- Turns the latch of a drone's battery door, by finger and thumb, a quarter turn each way, without tools.
- Datum: the latch's axis in the door's inner face, z outward.
- Door: 1.97 mm thick here, with an 8.6 mm hole.
- O-ring on the outside: 8 mm bore, 2 mm thick, to be squeezed to 1.6 mm between door and knob so that friction keeps the knob where it is set.
- Latch tongue on the inside: its socket is 8.3 mm round with two flats 6.7 mm apart, square to the tongue's length. The socket's floor lies at z −2.5, is 1.5 mm thick and has a 2.9 mm hole on the axis.
- The user should see from outside which way the tongue points.
- Outdoor use on dry days, sometimes with gloves.
- 100 a year.

Fingers need a grip outside, and the tongue needs a positive drive inside. Both fit on one small piece, printed in nylon powder standing on its shaft's end.

The grip is a wing 22 mm long and 4 mm thick, standing 7 mm above a 16 mm disc. It points the same way as the tongue, so it shows whether the door is locked. The disc's underside lies 1.6 mm off the door and covers the whole O-ring, which is 12 mm across.

The shaft is 8 mm, with 0.3 mm of play a side in the door. Inside the door it has two flats 6.4 mm apart, which turn the tongue without relying on the screw's friction. Its end bears on the floor of the tongue's socket, so tightening the screw cannot clamp the door. An M2.5 brass insert in that end takes the screw; the flats leave 1.45 mm of nylon beside it. A 0.3 mm chamfer helps the shaft into the socket.

CAD program (build123d, mm):

```python
"""Latch knob. Origin on its axis in the door's inner face, z outward."""

import math
from build123d import *

FIT = 0.3  # play a side between printed pieces
RIM_Z = 105
BELLY_Z = 65
BELLY_REAR = (-133, -140)
DOOR_T = 2
LATCH_SHAFT = 8
LATCH_FLATS = 6.4
LATCH_DISC = (16, 2)
LATCH_WING = (22, 4, 9)
LATCH_GAP = 1.6
TONGUE_HUB = (12, 4)
TONGUE_WEB = 1.5
UP = (Align.CENTER, Align.CENTER, Align.MIN)
INSERTS = {3: (4, 6), 2.5: (3.5, 4), 2: (3, 4)}  # thread: outside diameter and length
BELLY_H = RIM_Z - BELLY_Z
REAR_SLOPE = math.degrees(math.atan((BELLY_REAR[0] - BELLY_REAR[1]) / BELLY_H))
DOOR_FACE = DOOR_T * math.cos(math.radians(REAR_SLOPE))


def latch_key(play):
    """The end of the knob's shaft, which turns the tongue by two flats."""
    with BuildSketch() as key:
        Circle(LATCH_SHAFT / 2 + play)
        Rectangle(LATCH_FLATS + 2 * play, 2 * LATCH_SHAFT, mode=Mode.INTERSECT)
    return key.sketch


LATCH_END = TONGUE_WEB - TONGUE_HUB[1]  # the shaft's end bears on the tongue's web

key = latch_key(0)
with BuildPart() as knob:
    with Locations((0, 0, DOOR_FACE + LATCH_GAP)):
        Box(*LATCH_WING, align=UP)
        fillet(knob.edges().filter_by(Axis.Z), LATCH_WING[1] / 2 - 0.5)
        Cylinder(LATCH_DISC[0] / 2, LATCH_DISC[1], align=UP)
    Cylinder(LATCH_SHAFT / 2, DOOR_FACE + LATCH_GAP, align=UP)
    extrude(key, amount=LATCH_END)
    chamfer(knob.faces().sort_by(Axis.Z)[0].edges(), FIT)
    with Locations((0, 0, LATCH_END)):
        Cylinder(INSERTS[2.5][0] / 2, INSERTS[2.5][1] + 1.5, align=UP, mode=Mode.SUBTRACT)

result = knob.part
```
